In a robot's wrist drives, toothed pulleys sit on 14 mm keyed shafts and are held by a screw in the shaft's end. I need one part for all of them that passes the screw's pull to the pulley and keeps the belt from running off the open side.

Datum is the pulley's outer face. The bore is 14 mm, chamfered 0.5 mm, and the shaft ends 0.5 mm inside the face. The teeth are 37.1 mm across on some pulleys and 33.9 on others, and the belt's back stands 1.7 mm above them. The screw is a button head M5, 9.5 mm across and 2.75 mm high, pulling with 6.2 kN. A cover lies 6.7 mm from the face. The pulley's inner rim is 43 mm across. Speeds reach 6200 rpm. Five per robot, so 2000 a year.

One flat disc can be both washer and belt rim. I make it 43 mm across, like the rim on the pulley's other side. On the larger pulley the belt's back reaches 40.5 mm, so the disc stands 1.3 mm above it all round.

The thickness sits between two limits. The screw's pull bends the disc over the 14 mm bore: 6200 × (7.5 − 3.75)/π = 7400 N mm on a section of (43 − 5.5) × 2.28²/6 = 32.5 mm³ gives 228 MPa, just under the yield of S235. Thicker sheet would use up the room: disc and head take 5.0 mm of the 6.7.

So it is 2.28 mm S235 sheet, laser-cut with a 5.5 mm hole. Tumbling takes the burr off the edge that the belt touches, and zinc plating protects it.

The part in CadQuery (millimetres):

```python
"""Pulley disc."""

import cadquery as cq

CLEARANCE = {3: 3.4, 4: 4.5, 5: 5.5, 6: 6.6, 8: 9, 10: 11, 12: 13.5}

PULLEY_RIM = 43

DISC_T = 2.28

# it guides the belt, and carries the end screw's preload across the pulley's bore
result = (
    cq.Workplane("XY")
    .circle(PULLEY_RIM / 2)
    .circle(CLEARANCE[5] / 2)
    .extrude(DISC_T)
)
```
